The chamber of a spray gun rests on two legs, and this block joins them. Positions are from the middle between the legs, at the height of their tops; the barrel points forward.

- Chamber: round, 120 mm diameter, axis 78 mm up. It has M8 threads underneath, 10 mm behind and 12 mm ahead of the middle.
- Legs: tops 50 mm long and 40 mm wide, centred 36.7 mm to each side. An M10 bolt comes up through each and reaches 12 mm in.
- A latch on the left leg hooks a catch plate on this block, on a face 62 mm from the middle. The plate's two M3 screws sit 36 mm up, 11 mm apart.
- Load: a gun of 12 kg with its centre 100 mm ahead, in any position, at up to 2 g.
- The ignition spark's current returns through the block.
- 600 a year.

The block has to be light and must conduct, so it is bare 6061-T6, milled from a squared piece to 50 × 124 × 50 mm. Its length matches the legs, and its half width of 62 mm puts the catch plate where the latch needs it.

A 120 mm bore cuts a cradle into the top. Its horns rise to 50 mm and hold the chamber against rolling sideways. At the lowest point 18 mm of metal remains, which two M8 screws clamp from below.

Upside down is the worst case: the gun's 12 × 9.81 × 2 = 235 N then hangs 125 mm ahead of the rear edge, and pulls the front screw, 37 mm from that edge, with about 0.8 kN. The M10 threads are 15 mm deep and stay clear of the cradle, which is about 30 mm up there. The two M3 threads in the left face are 7 mm deep.

The model, in build123d:

```python
"""Gun saddle."""

import math
from collections import namedtuple
from build123d import *

STOCK = 3
LEAD = 0.5
THICK = 4.76
PITCH = {3: 0.5, 4: 0.7, 5: 0.8, 6: 1, 8: 1.25, 10: 1.5, 12: 1.75, 16: 2, 20: 2.5}
FINE = {10: 1, 16: 1.5, 20: 1.5}  # ports to ISO 9974, the spark plug's to ISO 28741
CLEARANCE = {3: 3.4, 4: 4.5, 5: 5.5, 6: 6.6, 8: 9, 10: 11, 12: 13.5, 16: 18, 20: 22}
Bolts = namedtuple("Bolts", "way at points m length grip")


def grid(us, vs):
    return [(u, v) for u in us for v in vs]


def around(centres, offsets):
    return [(u + a, v + b) for u, v in centres for a, b in offsets]


ADAPTER_H = 102
HOOD_PLAY = 0.5
GUN_Z = 278
CHAMBER_D = 120
SADDLE_X, SADDLE_L, SADDLE_Z, SADDLE_HALF, LEG_W = 328, 50, 200, 62, 40
LATCH_STEP = HOOD_PLAY + THICK  # a catch stands this much above its latch
LEG_Y = SADDLE_HALF - LATCH_STEP - LEG_W / 2
LEG_BOLTS = Bolts("-Z", ADAPTER_H, grid([SADDLE_X], (-LEG_Y, LEG_Y)), 10, 110, SADDLE_Z - ADAPTER_H)
CHAMBER_BOLTS = Bolts("-Z", SADDLE_Z, [(SADDLE_X - 10, 0), (SADDLE_X + 12, 0)], 8, 30, GUN_Z - CHAMBER_D / 2 - SADDLE_Z)
AXES = {"X": (Vector(1, 0, 0), Plane.YZ), "Y": (Vector(0, 1, 0), Plane.XZ), "Z": (Vector(0, 0, 1), Plane.XY)}
CUT = Mode.SUBTRACT
Feature = namedtuple("Feature", "kind way at depth size points more")
FEATURES = []  # the machined features of the pieces built so far, in their order


def sense(way):
    return -1 if way[0] == "-" else 1


def point(way, at, u=0, v=0):
    """The point at a height along an axis; u and v lie on the two other axes, in the order x, y, z."""
    along, plane = AXES[way[-1]]
    return along * at + plane.x_dir * u + plane.y_dir * v


def spot(way, at, u=0, v=0):
    """The place there whose z looks that way."""
    along, plane = AXES[way[-1]]
    return Plane(point(way, at, u, v), plane.x_dir, along * sense(way)).location


def outline(corners, r=0):
    """A polygon with rounded corners; a third number is that corner's own radius."""
    if sum(a[0] * b[1] - a[1] * b[0] for a, b in zip(corners, [*corners[1:], corners[0]])) < 0:
        corners = corners[::-1]
    with BuildSketch() as sketch:
        Polygon(*[c[:2] for c in corners], align=None)
        for c in corners:
            if radius := c[2] if len(c) > 2 else r:
                fillet(sketch.vertices().sort_by_distance((*c[:2], 0))[0], radius)
    return sketch.sketch


def oblong(u0, u1, v0, v1, r=0):
    return outline([(u0, v0), (u1, v0), (u1, v1), (u0, v1)], r)


def discs(d, points=((0, 0),)):
    with BuildSketch() as sketch:
        with Locations(*points):
            Circle(d / 2)
    return sketch.sketch


def prism(axis, sketch, start, end, mode=Mode.ADD, draft=0, edge=0):
    """Extrudes a sketch along an axis; edge rounds the far end."""
    along, plane = AXES[axis[-1]]
    way = along * math.copysign(1, end - start)
    with BuildPart() as block:
        extrude(Pos(along * start) * (plane * sketch), abs(end - start), dir=way, taper=draft)
        if edge:
            fillet(block.faces().sort_by(Axis((0, 0, 0), way))[-1].edges(), edge)
    add(block.part, mode=mode)


def spun(axis, profile, centre=(0, 0), mode=Mode.ADD, lead=0):
    """Revolves a profile of (diameter, height) or (diameter, height, radius); lead chamfers its square outer corners."""
    corners = [(c[0] / 2, *c[1:]) for c in profile]
    flat = [Vector(*c[:2]) for c in corners]
    winding = sum(a.cross(b).Z for a, b in zip(flat, flat[1:] + flat[:1]))
    broken = []
    for k, c in enumerate(corners):
        back, on = flat[k - 1] - flat[k], flat[(k + 1) % len(flat)] - flat[k]
        if lead and len(c) == 2 and c[0] and abs(back.dot(on)) < 1e-6 and on.cross(back).Z * winding > 0 and min(back.length, on.length) > 2.5 * lead:
            broken += [tuple(flat[k] + way.normalized() * lead)[:2] for way in (back, on)]
        else:
            broken.append(c)
    place = spot(axis, 0, *centre)
    revolve(place * (Plane.XZ * outline(broken)), Axis(place.position, AXES[axis][0]), mode=mode)


def faced(way, at, u0, u1, v0, v1, stock=2 * STOCK):
    """A flat face, open all round."""
    FEATURES.append(Feature("face", way, at + sense(way) * stock, stock, 0, [(u0, v0), (u1, v1)], {}))
    prism(way, oblong(u0, u1, v0, v1), at, at + sense(way) * stock, CUT)


def bored(way, d, mouth, floor, centre=(0, 0), cored=0, fit=False):
    """A bore or a round face, from the hole that is there already. A fit is finished to size and has a lead-in."""
    FEATURES.append(Feature("bore", way, mouth, abs(mouth - floor), d, [centre], {"cored": cored, "fit": fit}))
    lead = LEAD * fit
    spun(way[-1], [(0, floor), (d, floor), *([(d, mouth - sense(way) * lead)] if fit else []), (d + 2 * lead, mouth), (0, mouth)], centre, CUT)


def drilled(way, at, points, d, depth, kind="drill", **more):
    """Holes: "drill" through unless blind, "flat" with a flat floor, "ream" to H7."""
    FEATURES.append(Feature(kind, way, at, depth, d, points, more))
    prism(way, discs(d, points), at, at - sense(way) * depth, CUT)


def core_drill(m, pitch):
    return round(m - pitch + 0.01, 1)


def threaded(way, at, points, m, depth, through=False, fine=False):
    """Tapped holes; a blind one is drilled two pitches deeper."""
    pitch = (FINE if fine else PITCH)[m]
    FEATURES.append(Feature("tap", way, at, depth, m, points, {"through": through, "pitch": pitch}))
    prism(way, discs(m, points), at, at - sense(way) * depth, CUT)
    if not through:
        prism(way, discs(core_drill(m, pitch), points), at, at - sense(way) * (depth + 2 * pitch), CUT)


CATCH_HOLES = grid((-5.5, 5.5), [36])

with BuildPart() as saddle:
    prism("Z", oblong(-SADDLE_L / 2 - 4, SADDLE_L / 2, -SADDLE_HALF, SADDLE_HALF), 0, 50)
    faced("-X", -SADDLE_L / 2, -SADDLE_HALF, SADDLE_HALF, 0, 50, 4)
    bored("+X", CHAMBER_D, SADDLE_L / 2, -SADDLE_L / 2 - 0.5, (0, GUN_Z - SADDLE_Z), cored=52)
    drilled("-Z", 0, around(CHAMBER_BOLTS.points, [(-SADDLE_X, 0)]), CLEARANCE[8], CHAMBER_BOLTS.grip + 1)
    threaded("-Z", 0, [(0, y) for _, y in LEG_BOLTS.points], 10, 15)
    threaded("+Y", SADDLE_HALF, CATCH_HOLES, 3, 7)

result = saddle.part
```
